Overflow from a bottling machine collects in a clear upright cylinder under 0.85 bar of vacuum. This part is its bottom.

- Datum: underside centre, z = 0, on a flat deck; angles from +x, with y rearward.
- Cylinder: 180 mm outside, 1.5 either way, 5 mm wall. Its end stands at z = 19.6 on a gasket 182 x 168 mm, 1.6 thick when squeezed.
- Four M5 tie rods at radius 99, at 45°, 135°, 225° and 315°, reach down to z = 11.
- Two screw heads on the deck, 8.5 mm across and 5 high, at y = ±107, locate it. It lifts off by hand.
- Drain: a G1/8 nipple, 22 mm of thread, with a 14 mm flat seal, at z = 10 and -57°.
- A float's guide rod ends at z = 15.
- Wine, oil, spirits; 300 a year.

At 300 a year a mould this size doesn't pay, so I turn the base from a PP disc and then mill and drill it. PP stands all three liquids.

It is 216 mm across and 25 mm high, which leaves 6.5 mm outside the tie-rod threads. These are 16 mm deep. The cylinder's seat is 183 mm wide at z = 18, to take the largest tube.

The floor is 12 mm thick and ends 3 mm below the guide rod. Air gets under the base, so the vacuum bends the floor: 1.28 x 0.085 x (87.5/12)² is about 6 MPa, modest for PP.

The drain hole runs in from the rim and breaks through the floor's edge, with its lowest point 6.4 mm below the floor, so liquid runs into it. A shallow flat on the rim takes the seal. Two 10 mm notches drop over the locating screws.

The model, in CadQuery:

```python
"""Vessel base."""

import math
import cadquery as cq

G18 = 9.73
G18_PITCH = 0.907
PITCHES = {4: 0.7, 5: 0.8, 6: 1, 8: 1.25, 10: 1.5, 12: 1, 15: 1, 20: 1, G18: G18_PITCH}
FLANGE_D = 216
FLANGE_R = 3
VESSEL_BASE_H, VESSEL_FLOOR, VESSEL_SEAT, VESSEL_BORE = 25, 12, 18, 166
JAR_SEAT_D = 183
TIE_R = 99
TIE_D = 5
TIE_THREAD = 16
TIE_ANGLES = (45, 135, 225, 315)
NOTCH_W, NOTCH_H, LOCATOR_R = 10, 6, 107
DRAIN_ANGLE = -57
DRAIN_Z = 10
DRAIN_FLAT, DRAIN_TAP, DRAIN_DEPTH = 0.6, 24, 31.5  # a flat for the nipple's seal


def sin(angle):
    return math.sin(math.radians(angle))


def cos(angle):
    return math.cos(math.radians(angle))


def tan(angle):
    return math.tan(math.radians(angle))


def around(radius, angle, z=0):
    return (radius * cos(angle), radius * sin(angle), z)


def core_size(d):
    """The tap drill."""
    return round((d - PITCHES[d]) * 20) / 20


def tapped(d, depth, core_depth=None):
    """The room of a tapped blind hole, down from the origin."""
    core_r = core_size(d) / 2
    core_depth = core_depth or depth + 3 * PITCHES[d]
    return (
        cq.Workplane("XZ")
        .polyline([(0, 2), (d / 2, 2), (d / 2, -depth), (core_r, -depth), (core_r, -core_depth),
                   (0, -core_depth - core_r / tan(59))])
        .close()
        .revolve(360, (0, 0, 0), (0, 1, 0))
    )


base = (
    cq.Workplane("XZ")
    .moveTo(0, 0)
    .lineTo(FLANGE_D / 2 - 1, 0)
    .lineTo(FLANGE_D / 2, 1)
    .lineTo(FLANGE_D / 2, VESSEL_BASE_H - FLANGE_R)
    .tangentArcPoint((-FLANGE_R, FLANGE_R))
    .lineTo((JAR_SEAT_D + 1) / 2, VESSEL_BASE_H)
    .lineTo(JAR_SEAT_D / 2, VESSEL_BASE_H - 0.5)
    .lineTo(JAR_SEAT_D / 2, VESSEL_SEAT)
    .lineTo(VESSEL_BORE / 2, VESSEL_SEAT)
    .lineTo(VESSEL_BORE / 2, VESSEL_FLOOR)
    .lineTo(0, VESSEL_FLOOR)
    .close()
    .revolve(360, (0, 0, 0), (0, 1, 0))
)

for angle in TIE_ANGLES:
    base = base.cut(tapped(TIE_D, TIE_THREAD).translate(around(TIE_R, angle, VESSEL_BASE_H)))

# over the two locating screws
notches = cq.Workplane("XY").pushPoints([(0, -LOCATOR_R), (0, LOCATOR_R)]).circle(NOTCH_W / 2).extrude(NOTCH_H)
base = base.cut(notches)

drain = cq.Plane(
    origin=around(FLANGE_D / 2 - DRAIN_FLAT, DRAIN_ANGLE, DRAIN_Z),
    xDir=(0, 0, 1),
    normal=around(1, DRAIN_ANGLE),
)
base = base.cut(cq.Workplane(drain).rect(2 * VESSEL_BASE_H, 2 * VESSEL_BASE_H).extrude(2 * DRAIN_FLAT))
drain_hole = tapped(G18, DRAIN_TAP, DRAIN_DEPTH).val().moved(cq.Location(drain))
base = base.cut(cq.Workplane(obj=drain_hole))

result = base
```
